At the tip of a satellite's boom, this antenna sends data to the ground at 8.2 GHz. From 500 km the Earth's edge lies 68° off its axis, and the path there is the longest. So spread the beam over the whole disc: we want at least 1 dBi at the edge.

It joins a bought feed that delivers a circular wave in a round guide of 26 mm bore. The feed's mouth has an internal thread M30x1, 8.5 mm deep, and a flat rim of 36 mm.

While the boom is stowed, the satellite's skin runs parallel to the antenna's axis at 80 mm. In orbit it stands in full sunlight and shade by turns. One is needed a year.

A 26 mm guide carries only its basic mode from 6.8 to 8.8 GHz, so I keep that bore right to the mouth. Left open, such a guide beams mostly forward. Five ring grooves round it act as chokes and shape the field toward the edge. The estimate is 6 dBi on the axis and 2 dBi at the edge, still to be measured.

The grooves are 8 mm wide with 2 mm walls, which makes 130 mm across and leaves 15 mm to the skin. Their floors and walls have different heights, between 3 and 35 mm; only the central wall stands at 37 mm.

It is one piece of aluminium, so no joint disturbs the currents. The body is turned, and the grooves are milled. Behind the two outer grooves, whose floors lie high, the back steps up by 14 mm, which leaves 3 mm under their floors and saves weight at the boom's tip. An M30x1 stud, 8 mm long, screws into the feed until the shoulder seats. White paint keeps it cool in the Sun.

CAD program (build123d, mm):

```python
"""Downlink antenna. An open guide in five choke rings, which spread its beam over the whole Earth: 6 dBi at the nadir, 4.5 at 51 degrees, 2 at the horizon."""

from build123d import *

DOWNLINK_THROAT = 26
FEED_STUD = 8
CHOKE_H, CHOKE_W, CHOKE_WALL = 37, 8, 2
CHOKES = ((8, 20), (16, 27), (3, 21), (17, 35), (17, 27))  # heights of each groove's floor and of the wall round it, from the middle outward


def outline(points, plane=Plane.XY, radius=0):
    with BuildSketch(plane) as sketch:
        Polygon(*points, align=None)
        if radius:
            fillet(sketch.vertices(), radius)
    face = sketch.sketch.face()
    return face if face.normal_at().dot(plane.z_dir) > 0 else -face


def half_section(points):
    """A turned piece's section, as (radius, z)."""
    return outline(points, Plane.XZ)


def stud(size, length, pitch):
    """Section of a male thread below z = 0, from its chamfered tip to the relief at its shoulder."""
    r, root = size / 2, size / 2 - 0.8 * pitch
    return [(root, -length), (r, 0.8 * pitch - length), (r, -2 * pitch), (root, -2 * pitch), (root, 0)]


CHOKE_R = [DOWNLINK_THROAT / 2 + CHOKE_WALL + k * (CHOKE_W + CHOKE_WALL) for k in range(len(CHOKES) + 1)]  # the outside of each wall

r, rim, step = DOWNLINK_THROAT / 2, CHOKE_R[-1], CHOKES[-1][0] - 3
with BuildPart() as antenna:
    revolve(half_section([(r, -FEED_STUD), *stud(DOWNLINK_THROAT + 4, FEED_STUD, 1), (CHOKE_R[3] + 1, 0), (CHOKE_R[3] + 1, step), (rim, step),
                          (rim, CHOKE_H), (r, CHOKE_H)]))
    for inner, (floor, top) in zip(CHOKE_R, CHOKES):
        wall, outer = inner + CHOKE_W, inner + CHOKE_W + CHOKE_WALL
        revolve(half_section([(inner, floor), (wall, floor), (wall, top), (outer, top), (outer, CHOKE_H), (inner, CHOKE_H)]), mode=Mode.SUBTRACT)

result = antenna.part
```
